A field machine carries a lifting mast on its tail. This member is the highest of three that hold it.

Positions are from the machine's middle; the member's centre is 858.9 mm above the ground.

- It spans two 35 mm square rails whose inner faces are at ±249.5 mm.
- The mast's 35 mm high tie plate lies on its rear face. Two M10 bolts at ±125 mm run from front to back, each in a 16 mm steel bush that is fixed in this member.
- At worst the mast pulls rearward with 1.8 kN, shared by both bolts.
- A sheet panel is held on the rear face by M6 screws at ±200 mm. The threads can't be reached from inside.
- Weather, mud and constant vibration.
- 20 a year.

Each bolt pulls with 0.9 kN, 124.5 mm from the nearest rail, so the member bends with 112 Nm. A 35 mm square tube with a 2 mm wall matches the rails and the tie plate. With the 16 mm bush holes taken out of both loaded walls, its section modulus is about 1640 mm³. The stress there is 68 MPa, well within S235.

The bush holes go through both walls, so the bushes carry the bolts' clamping and the tube isn't crushed. For the panel there are two 9 mm holes in the rear wall only, which take M6 rivet nuts set from outside.

The tube is sawn to 499 mm and fits between the rails. The bush holes are drilled before welding. The panel's holes come after it, when the frame has taken its final shape.

The part in FreeCAD (millimetres):

```python
"""Top rear cross.

z runs along the member from the middle of one end, x points to the machine's rear and y up.
"""

import FreeCAD as App
import Part
from FreeCAD import Vector

X = Vector(1, 0, 0)
RIVET_NUT_HT = 0.6  # head thickness
RIVET_HOLE = 9
STAND_OFF = RIVET_NUT_HT  # what is screwed to a tube lies on the heads of its rivet nuts
TUBE = 35
WALL = 2
HALF = TUBE / 2
SKIN = 1.5  # hood, shields and wings
HOOD_Z = 880
DECK_Z = 510
TOP_RAIL_X = 267
TOP_Z = HOOD_Z - 2 * SKIN - STAND_OFF
REAR_SCREWS = [(x, DECK_Z - HALF) for x in (-380, -200, 200, 380)] + [(x, TOP_Z - HALF) for x in (-200, 200)]
MAST_BUSH = 16  # through the frame's tubes at the mast's bolts
MAST_BOLT_X = 125


def mast_bolt_holes(half):
    return [(half + side * MAST_BOLT_X, MAST_BUSH) for side in (-1, 1)]


def rear_screw_holes(half, level):
    return [(half + x, RIVET_HOLE) for x, z in REAR_SCREWS if z == level]


def rounded_bar(w, h, length, radius):
    """A bar along z, centred on the axis, with its long edges rounded."""
    bar = Part.makeBox(w, h, length, Vector(-w / 2, -h / 2, 0))
    return bar.makeFillet(radius, [e for e in bar.Edges if abs(e.Length - length) < 1e-6])


TOP_IN = TOP_RAIL_X - HALF
length = 2 * TOP_IN
w = TUBE
h = TUBE
wall = WALL
holes = rear_screw_holes(TOP_IN, TOP_Z - HALF)
through = mast_bolt_holes(TOP_IN)

part = rounded_bar(w, h, length, 1.5 * wall)
part = part.cut(rounded_bar(w - 2 * wall, h - 2 * wall, length, 0.5 * wall))
for rows, depth in ((holes, w / 2), (through, w)):
    for z, d in rows:
        part = part.cut(Part.makeCylinder(d / 2, depth, Vector(w / 2 - depth, 0, z), X))

result = part
Part.show(result)
```
